- Sits inside a thin housing wall and seats the bearing flange of a lifting shaft.
- Datum: the shaft's axis, with depth counted inward from the wall's outer face.
- Wall: 4 mm steel, with a 98 mm hole. The ring sits against its inner face.
- Flange: a spigot of 93.92 diameter reaches 22 deep, with a 1 mm chamfer at its tip. Its O-ring (90 x 2.5) sits in a 3.3 mm groove at depth 12.
- Six M8 x 25 screws on a 116 circle pass 12 mm of flange and the wall.
- A crank turns inside, its face at depth 26.
- Radial load: up to 30.7 kN.
- The housing must be watertight, IP67.
- 80 a year.

A 4 mm wall can neither hold threads nor locate a bearing, so the ring does both. It is turned from S355 bar, which takes a tight weld to the wall: 136 outside, 94 bore, 18 thick. It ends level with the spigot and leaves 4 mm to the crank.

The 94 bore gives the spigot 0.08 mm of play. Welding can draw the ring in by more than that, so the bore is first turned 1 mm under size, and finished to 94 once the ring is welded to the wall. A slope over the first 3 mm, opening to 96, leads the O-ring in unharmed. Of the remaining 15 mm, the spigot's groove and chamfer leave 10.7 mm in contact, which take the load at 30,700 / (94 x 10.7) = 31 N/mm².

The six holes are blind, because a through thread would let water past the screws. Screws enter 9 mm, threads run 11 deep, and the drill stops at 16.5, which leaves a closed floor. Between thread and bore 7 mm of steel remain, and 6 mm toward the outside. The bore is masked when the housing is coated.

The model, in OpenSCAD:

```openscad
// Backing ring. The face that lies on the wall is on top; a slope leads the O-ring in.

$fn = 192;
eps = 0.01;

FLANGE_PCD = 116;
FLANGE_SCREWS = 6;

// seal-welded inside the wall, its threads blind
RING_D = 136;
RING_BORE = 94;
RING_T = 18;
RING_TAP = 11;
RING_DRILL = 16.5;

core = 6.8;

// Places its children evenly round a pitch circle.
module ring_of(pcd, count, start = 0) {
    for (k = [0 : count - 1])
        rotate([0, 0, start + 360 * k / count])
            translate([pcd / 2, 0, 0])
                children();
}

// An outline of (diameter, z) turned about Z.
module turned(outline) {
    rotate_extrude()
        polygon([for (p = outline) [p[0] / 2, p[1]]]);
}

// A blind threaded hole down from z = 0, with the drill's cone at its end.
module tapped_hole() {
    translate([0, 0, -RING_TAP])
        cylinder(d = 8, h = RING_TAP + eps);
    turned([[0, eps], [core, eps], [core, 0.3 * core - RING_DRILL], [0, -RING_DRILL]]);
}

difference() {
    turned([
        [RING_BORE, 0],
        [RING_D, 0],
        [RING_D, RING_T],
        [RING_BORE + 2, RING_T],
        [RING_BORE, RING_T - 3]
    ]);
    translate([0, 0, RING_T])
        ring_of(FLANGE_PCD, FLANGE_SCREWS)
            tapped_hole();
}
```
